A tabletop robot and a camera post share one base on a workbench. Users should be able to add fixtures anywhere along it.

Everything is measured from the robot's axis, x along the base. The robot's plate, 160 × 160 mm, is held by four M8 nuts at x = ±66, y = ±60. The post's bracket has M8 nuts at x = -446, -506 and -566, y = ±20. A brace's hinge, 40 mm long, is held at x = -720, y = -20 and -60. A stop plate, 44 mm long, is held by one M8 nut at x = 68, halfway up the base's narrow side at y = -80. The base is itself bolted to the bench from below.

The nuts slide in from the end. They are 14 mm wide, bear 4.5 mm under the surface and reach 11.5 mm down. In a hard stop the robot can tip its plate with about 144 N m, or 500 N a nut. The bench allows 1,100 × 200 mm. We make 4,000 a year for indoor use.

Nut rows at y = ±20 and ±60 are a 40 mm grid, so standard slotted profile four cells wide meets every one of them. Milling T-slots into a solid plate would take long cuts and weigh far more. The profile is 6063-T6, bought in lengths and sawn, with the edges of its ends broken.

The section is 160 × 40 mm. Each cell has a slot above and below, and each narrow side has one, ten in all. The upper slots take the robot, the post and fixtures, the lower ones hold the base to the bench, and a side slot takes the stop plate. A slot is 8.2 mm wide at its mouth under lips of 4.5 mm, then opens to 20 mm and goes 12.2 mm deep, so the nuts slide freely. Hollows between the cells save weight.

The fittings need 830 mm, from the stop plate's front end at x = 90 to the hinge's end at -740. A length of 1,000 mm holds them, leaves slot free for fixtures and stays within the bench limit.

The part in FreeCAD (millimetres):

```python
"""Bed. Drawn along z, with x up: z = 0 is the end at x = 110 from the robot's axis, z = 1000 the end at x = -890.
The sawn ends are drawn square, without their broken edges."""

import FreeCAD as App
import Part
from FreeCAD import Vector

GRID, SLOT, SLOT_LIP, SLOT_DEPTH, CORE_HOLE = 40, 8.2, 4.5, 12.2, 6.8
BED_LENGTH = 1000
BED_CELLS = 4


def outline(corners):
    """A polygon."""
    points = [Vector(x, y, 0) for x, y in corners]
    return Part.Face(Part.makePolygon(points + points[:1]))


def cell_centres(cells):
    return [(k - (cells - 1) / 2) * GRID for k in range(cells)]


def profile_section(cells):
    """Slotted profile, one cell thick along x."""
    half = [(SLOT / 2, 1), (SLOT / 2, -SLOT_LIP), (10, -SLOT_LIP), (10, -7), (4.5, -SLOT_DEPTH)]
    slot = outline([*((-x, y) for x, y in half), *half[::-1]])
    slot.translate(Vector(0, GRID / 2, 0))
    cavity = outline([(17, -7), (17, 7), (11, 7), (5, 13), (-5, 13), (-11, 7), (-17, 7), (-17, -7), (-11, -7), (-5, -13), (5, -13), (11, -7)])
    centres = cell_centres(cells)

    radius = 4
    width, height = GRID - 2 * radius, GRID * cells - 2 * radius
    section = Part.makePlane(width, height, Vector(-width / 2, -height / 2, 0)).makeOffset2D(radius)

    faces = [*((y, turn) for y in centres for turn in (90, 270)), (centres[-1], 0), (centres[0], 180)]
    cuts = []
    for y, turn in faces:
        cuts.append(slot.rotated(Vector(0, 0, 0), Vector(0, 0, 1), turn).translated(Vector(0, y, 0)))
    for y in centres:
        cuts.append(Part.Face(Part.Wire(Part.makeCircle(CORE_HOLE / 2, Vector(0, y, 0)))))
    for y in centres[:-1]:
        cuts.append(cavity.translated(Vector(0, y + GRID / 2, 0)))
    return section.cut(cuts).Faces[0]


cells = BED_CELLS
length = BED_LENGTH

result = profile_section(cells).extrude(Vector(0, 0, length))
Part.show(result)
```
